One track runs on each side of a 195 g desk robot, round a driven and an idle wheel. There is no tensioner. Datum: the wheels' common middle plane.

- Wheel centres: 85.05 mm apart, fixed.
- Driven wheel: a band of 16 mm radius, 6.8 mm wide, with 16 teeth. The teeth are 2.2 mm wide, 2.7 mm long at the band, and reach a radius of 18 mm.
- Idle wheel: the same band at 11.5 mm radius, without teeth.
- Beside the bands, the rims drop to radii of 13.5 and 9.2 mm.
- Drive pull: up to 1.8 N. The track also skids sideways in turns and must not climb off.
- The gearbox hangs level with the lower tangent of the two bands, and must clear the floor.
- Motor wires run 9.8 mm inboard of the datum.
- Fitted by hand. 6,000 a year, for table tops and hard floors.

With fixed centres the track has to be its own spring. I mould it as one endless loop of TPE, 80 Shore A, whose free shape lies 0.7 mm inside the wheels' bands. Fitting it stretches it by 4.4 mm, or 1.7%. Its 40 links then have a pitch of 6.5 mm, which matches the 16 teeth.

Between links the band is only 0.75 mm thick and 11 mm wide, so it bends easily round the small wheel. Cross bars bring the thickness to 3 mm. That lifts the gearbox off the floor and keeps the teeth, which stand 2 mm out of the band, off the table. Windows of 3.3 x 2.8 mm take the teeth.

Two rows of lugs, 7.4 mm apart, straddle the 6.8 mm band against side forces. They are 1.8 mm high, which clears the lower rims. It also lets the loop leave its mandrel: 2π x 1.8 mm is a stretch of 4.4%. Four slides form the outside. The width is 16 mm, clear of the wires. Two links carry a second bar.

The model, in FreeCAD:

```python
"""Track. Of TPE, 80 Shore A."""

import math
import FreeCAD as App
import Part
from FreeCAD import Vector

TILT = 5  # the deck falls toward the idlers
SHEET = 3
OUTPUT_X = 39.5
BOX_HALF = 11.5
AXIS_Z = -SHEET - BOX_HALF
TRACK_W = 16
LINKS = 40
JOINT_LINKS = (3, 13)
BAND_T, BAND_W, PITCH_LINE = 0.75, 11, 0.6  # heights run outward from the face that lies on the wheels
TRACK_STRETCH = 0.7  # the wheels' bands stand so far into the free track: 4.4 mm on the loop, which leaves over 1 N in each run once all play is taken up
PLATE_FROM, PLATE_TO, PLATE_L = 0.15, 1.4, 5.7
BAR_TO, BAR_L, BAR_W, BAR_FLANK, BAR_STEP_TO, BAR_STEP_W = 3, 2.4, 12, 0.2, 2, 13
JOINT_BAR_L, JOINT_BAR_W, JOINT_NOTCH, JOINT_PIN_Y, JOINT_PIN_D, SEAM_W = 2.2, 14, 0.8, 4, 1.4, 0.3
WINDOW_L, WINDOW_W = 3.3, 2.8
LUG_Y, LUG_L, LUG_T, LUG_H = 4.3, 4.8, 1.2, 1.8
POCKET_DEEP, DIMPLE_W, DIMPLE_Y, MARK_D, MARK_Y, MARK_DEEP = 0.55, 1, 7.1, 1.6, 4.7, 0.2
SPROCKET_R = 16
IDLER_X = -45.5
IDLER_R = 11.5
SIN, COS = math.sin(math.radians(TILT)), math.cos(math.radians(TILT))
LOOP_REAR_R, LOOP_FRONT_R = SPROCKET_R - TRACK_STRETCH, IDLER_R - TRACK_STRETCH  # inside the free track
SPROCKET_HEIGHT, IDLER_HEIGHT = LOOP_REAR_R + BAR_TO, LOOP_FRONT_R + BAR_TO
IDLER_Z = AXIS_Z + ((OUTPUT_X - IDLER_X) * SIN - SPROCKET_HEIGHT + IDLER_HEIGHT) / COS
WHEEL_CENTRES = math.hypot(OUTPUT_X - IDLER_X, AXIS_Z - IDLER_Z)


def polar(radius, degrees, centre=Vector(0, 0, 0)):
    return centre + Vector(radius * math.cos(math.radians(degrees)), radius * math.sin(math.radians(degrees)), 0)


def block(x0, x1, y0, y1, z0, z1):
    return Part.makeBox(x1 - x0, y1 - y0, z1 - z0, Vector(x0, y0, z0))


WRAP = math.asin((LOOP_REAR_R - LOOP_FRONT_R) / WHEEL_CENTRES)
RUN = WHEEL_CENTRES * math.cos(WRAP)
SPROCKET_ARC, IDLER_ARC = (LOOP_REAR_R + PITCH_LINE) * (math.pi + 2 * WRAP), (LOOP_FRONT_R + PITCH_LINE) * (math.pi - 2 * WRAP)
TRACK_PITCH = (2 * RUN + SPROCKET_ARC + IDLER_ARC) / LINKS
WINDOW_OFFSET = (PLATE_L - WINDOW_L) / 2
IDLER_CENTRE = Vector(-RUN, LOOP_FRONT_R - LOOP_REAR_R, 0)  # from the sprocket's axis, with the lower run level


def on_track(s):
    """The place at s along the pitch line, clockwise from the bottom of the sprocket: x runs along the track and y outward."""
    s %= LINKS * TRACK_PITCH
    slope = 2 * math.degrees(WRAP)
    if s < RUN:
        point, turn = Vector(-s, -LOOP_REAR_R, 0), 180
    elif s < RUN + IDLER_ARC:
        angle = -90 - math.degrees((s - RUN) / (LOOP_FRONT_R + PITCH_LINE))
        point, turn = polar(LOOP_FRONT_R, angle, IDLER_CENTRE), angle - 90
    elif s < 2 * RUN + IDLER_ARC:
        start = polar(LOOP_FRONT_R, 90 + slope, IDLER_CENTRE)
        point, turn = polar(s - RUN - IDLER_ARC, slope, start), slope
    else:
        angle = 90 + slope - math.degrees((s - 2 * RUN - IDLER_ARC) / (LOOP_REAR_R + PITCH_LINE))
        point, turn = polar(LOOP_REAR_R, angle), angle - 90
    return App.Placement(point, App.Rotation(Vector(0, 0, 1), turn))


def track_loop(height):
    """The free track's outline, so high above its inner face, as a solid of the band's width."""
    big, small, top = LOOP_REAR_R + height, LOOP_FRONT_R + height, 90 + 2 * math.degrees(WRAP)
    edges = [
        Part.Arc(polar(big, -90), polar(big, 0), polar(big, top)).toShape(),
        Part.LineSegment(polar(big, top), polar(small, top, IDLER_CENTRE)).toShape(),
        Part.Arc(polar(small, top, IDLER_CENTRE), polar(small, 180, IDLER_CENTRE), polar(small, -90, IDLER_CENTRE)).toShape(),
        Part.LineSegment(polar(small, -90, IDLER_CENTRE), polar(big, -90)).toShape(),
    ]
    loop = Part.Face(Part.Wire(edges))
    return loop.translated(Vector(0, 0, -BAND_W / 2)).extrude(Vector(0, 0, BAND_W))


def corner_pocket(bar_end):
    """The pocket in the plate's corner, with an arc of radius 6 toward the bar."""
    end = PLATE_L / 2
    inner = Vector(end - 0.6, PLATE_TO, WINDOW_W / 2 + 0.8)
    corner = Vector(end - 0.6, PLATE_TO, TRACK_W / 2 - 0.7)
    outer = Vector(bar_end + 0.4, PLATE_TO, TRACK_W / 2 - 0.7)
    chord = inner - outer
    sagitta = 6 - math.sqrt(6**2 - (chord.Length / 2) ** 2)
    middle = (inner + outer) * 0.5 + Vector(chord.z, 0, -chord.x) * (sagitta / chord.Length)
    rim = Part.Wire([
        Part.LineSegment(inner, corner).toShape(),
        Part.LineSegment(corner, outer).toShape(),
        Part.Arc(outer, middle, inner).toShape(),
    ])
    return Part.Face(rim).extrude(Vector(0, -POCKET_DEEP, 0))


def track_link(kind):
    """A plate with its stepped cross bar, pockets and guide lugs. Every second bar has round marks, and a joint has a second bar."""
    end = PLATE_L / 2
    bar_end, bar_middle = BAR_L - end, BAR_L / 2 - end
    plate = block(-end, end, PLATE_FROM, PLATE_TO, 0, TRACK_W / 2)
    lug = block(-LUG_L / 2, LUG_L / 2, -LUG_H, PLATE_FROM, LUG_Y - LUG_T / 2, LUG_Y + LUG_T / 2)
    corners = [(-end, PLATE_TO), (bar_end, PLATE_TO), (bar_end - BAR_FLANK, BAR_TO), (BAR_FLANK - end, BAR_TO), (-end, PLATE_TO)]
    bar = Part.Face(Part.makePolygon([Vector(x, y, 0) for x, y in corners])).extrude(Vector(0, 0, BAR_STEP_W / 2))
    bar = bar.cut(block(-end, end, BAR_STEP_TO, BAR_TO + 1, BAR_W / 2, BAR_STEP_W))
    link = plate.multiFuse([lug, bar]).removeSplitter()
    if kind == "joint":
        seam = bar_end - BAR_FLANK
        link = link.fuse(block(seam, seam + JOINT_BAR_L, PLATE_TO, BAR_TO, 0, JOINT_BAR_W / 2)).removeSplitter()
        cuts = [
            block(WINDOW_OFFSET - WINDOW_L / 2, end, PLATE_TO, BAR_TO, 0, WINDOW_W / 2),
            block(-end, JOINT_NOTCH - end, PLATE_TO, BAR_TO, 0, JOINT_NOTCH),
            block(seam - SEAM_W, seam, BAR_TO - MARK_DEEP, BAR_TO, 0, BAR_W / 2),
        ]
        for side in (-1, 1):
            x = seam + side * (JOINT_PIN_D + SEAM_W) / 2
            cuts.append(Part.makeCylinder(JOINT_PIN_D / 2, POCKET_DEEP, Vector(x, BAR_TO, JOINT_PIN_Y), Vector(0, -1, 0)))
    else:
        cuts = [
            corner_pocket(bar_end),
            block(bar_middle - DIMPLE_W / 2, bar_middle + DIMPLE_W / 2, PLATE_TO - POCKET_DEEP, PLATE_TO, DIMPLE_Y - DIMPLE_W / 2, DIMPLE_Y + DIMPLE_W / 2),
        ]
    if kind == "marked":
        cuts.append(Part.makeCylinder(MARK_D / 2, MARK_DEEP, Vector(bar_middle, BAR_TO, MARK_Y), Vector(0, -1, 0)))
    for tool in cuts:
        link = link.cut(tool)
    return link.fuse(link.mirror(Vector(0, 0, 0), Vector(0, 0, 1))).removeSplitter()


def link_station(k):
    """Where the middle of that link lies on the pitch line; the window of link 0 is on the sprocket's rearmost tooth."""
    return -(LOOP_REAR_R + PITCH_LINE) * math.pi / 2 - k * TRACK_PITCH - WINDOW_OFFSET


places = [on_track(link_station(k)) for k in range(LINKS)]
kinds = ["joint" if k in JOINT_LINKS else "plain" if k % 2 else "marked" for k in range(LINKS)]
links = {kind: track_link(kind) for kind in ("plain", "marked", "joint")}
window = block(WINDOW_OFFSET - WINDOW_L / 2, WINDOW_OFFSET + WINDOW_L / 2, -PLATE_TO, PLATE_TO, -WINDOW_W / 2, WINDOW_W / 2)

track = track_loop(BAND_T).cut(track_loop(0))
track = track.multiFuse([links[kind].transformed(place.toMatrix()) for place, kind in zip(places, kinds)]).removeSplitter()
track = track.cut(Part.makeCompound([window.transformed(place.toMatrix()) for place in places])).removeSplitter()

result = track
Part.show(result)
```
